Needed: 500,000 compound gears a year for the slow end of a micro servo's train. The gear spins on a fixed 0.6 mm steel pin and rests on another gear, whose top is Z 0. A boss in the cover limits it at Z 4.7; leave 0.15 mm of float.

At 4.0 mm from the pin stands the output axis, with both acetal mates on it. The driving pinion has 9 teeth, module 0.2, and is free from Z -0.1 to 1.1. The driven wheel has 25 teeth, module 0.25, from Z 1.3 to 4.4, and is lowered into mesh from above, unseen. Both have a 20 degree pressure angle. The driving pinion has no profile shift and is 2.26 mm across its tips and 1.36 mm across its roots. The driven wheel is shifted by -0.6 module and is 6.575 mm across its tips and 5.5 mm across its roots.

A wheel on the output axis turns below ours, top at Z -0.25, and can rise 0.1. The case is 7.1 mm wide inside. At stall the gear passes 5.9 mN m; it turns at up to 445 rpm, greased.

The highest tooth load of the train falls on this pinion: 5.9 / 0.875 = 6.7 N. Its mate leaves it 8 / 0.25 - 25 = 7 teeth, so I shift the profile by +0.45 to thicken them and use the mate's full height. The root is 1.3 mm across, with 0.34 mm of wall round the 0.62 mm bore.

The wheel has 8 / 0.2 - 9 = 31 teeth, is 6.52 mm across and has a 1.1 mm face to match its driver. Both mates are acetal, so the gear is moulded in PA6.

Overall height is 4.55 mm, which leaves the 0.15 mm of float. Over the last 0.25 mm the pinion tapers to 80 % of its size, so the output wheel finds its way into mesh. That costs 0.1 mm of full face.

The gate sits 0.35 mm deep in a dimple under the wheel, clear of the teeth that pass below.

The model, in CadQuery:

```python
"""Third gear."""

import math
import cadquery as cq

SUNK = 1.25
RUN_PLAY = 0.02
STACK_PLAY = 0.15
SMALL_LEAD_IN = 0.08
BORE_LEAD_IN = 0.03
PRESSURE_ANGLE, ROOT_R = 20, 0.3  # the root's height is in modules
THIRD_WHEEL = (0.2, 31, -0.2, 1.0, 1.2)
THIRD_PINION = (0.25, 7, 0.45, 0.85, 1.35)
FIRST_FACE, SECOND_FACE, THIRD_FACE, OUTPUT_FACE, WHEEL_GAP = 0.5, 0.8, 1.1, 3.1, 0.2
FIRST_GAP, SECOND_GAP, THIRD_GAP = 0.3, 0.3, 0.25  # under each compound wheel: its gate's vestige passes with all end play taken up
TOOTH_LEAD_IN, TOOTH_END = 0.25, 0.8  # the last pinion tapers to this share of its size
GATE_AT = 1.6
DIMPLE_D = 1.0
DEEP_DIMPLE = 0.35  # where the gate passes over the teeth of another wheel
PIN_D = 0.6
FIRST_Z = FIRST_GAP - SUNK
SECOND_Z = FIRST_Z + FIRST_FACE + SECOND_GAP
THIRD_Z = SECOND_Z + SECOND_FACE + THIRD_GAP
OUTPUT_Z = THIRD_Z + THIRD_FACE + WHEEL_GAP
THIRD_TOP = OUTPUT_Z + OUTPUT_FACE + STACK_PLAY


def polar(radius, degrees):
    return radius * math.cos(math.radians(degrees)), radius * math.sin(math.radians(degrees))


def teeth(module, count, shift, addendum, dedendum, turn=0.0):
    """An involute spur outline with rounded roots, and a tooth at the angle turn."""
    pressure = math.radians(PRESSURE_ANGLE)
    pitch_r = module * count / 2
    base_r = pitch_r * math.cos(pressure)
    root_r = pitch_r + module * (shift - dedendum)
    tip_r = pitch_r + module * (shift + addendum)
    form_r = max(base_r, root_r + module * ROOT_R)
    thickness = math.pi / 2 + 2 * shift * math.tan(pressure)

    def half(radius):
        roll = math.acos(min(base_r / radius, 1))
        return math.degrees(thickness / count + math.tan(pressure) - pressure - math.tan(roll) + roll)

    flank = [form_r + (tip_r - form_r) * share for share in (0, 0.15, 0.5, 1)]
    step = 360 / count
    outline = cq.Workplane("XY").moveTo(*polar(form_r, turn - half(form_r)))
    for mid in (turn + k * step for k in range(count)):
        outline = (
            outline
            .spline([polar(r, mid - half(r)) for r in flank[1:]], includeCurrent=True)
            .threePointArc(polar(tip_r, mid), polar(tip_r, mid + half(tip_r)))
            .spline([polar(r, mid + half(r)) for r in flank[-2::-1]], includeCurrent=True)
            .threePointArc(polar(root_r, mid + step / 2), polar(form_r, mid + step - half(form_r)))
        )
    return outline.close()


def bore_up(body, diameter, depth, lead_in):
    """A hole that runs up from the origin, with a chamfered mouth."""
    return (
        body
        .cut(cq.Workplane("XY").circle(diameter / 2).extrude(depth))
        .cut(cq.Workplane(obj=cq.Solid.makeCone(diameter / 2 + lead_in, diameter / 2, lead_in)))
    )


wheel = teeth(*THIRD_WHEEL)
face = THIRD_FACE
pinion = teeth(*THIRD_PINION, 180)
height = THIRD_TOP - THIRD_Z
shaft = PIN_D
dimple = DEEP_DIMPLE
lead_in = TOOTH_LEAD_IN

outline = pinion.val()
tooth_ends = cq.Solid.makeLoft(
    [
        outline.moved(cq.Location(cq.Vector(0, 0, height - lead_in))),
        outline.scale(TOOTH_END).moved(cq.Location(cq.Vector(0, 0, height))),
    ],
    True,
)
gate = cq.Solid.makeCone(DIMPLE_D / 2, DIMPLE_D / 2 - SMALL_LEAD_IN, dimple, pnt=cq.Vector(GATE_AT, 0, 0))

gear = (
    wheel.extrude(face)
    .union(pinion.extrude(height - lead_in))
    .union(cq.Workplane(obj=tooth_ends))
)
gear = bore_up(gear, shaft + RUN_PLAY, height, BORE_LEAD_IN)

result = gear.cut(cq.Workplane(obj=gate))
```
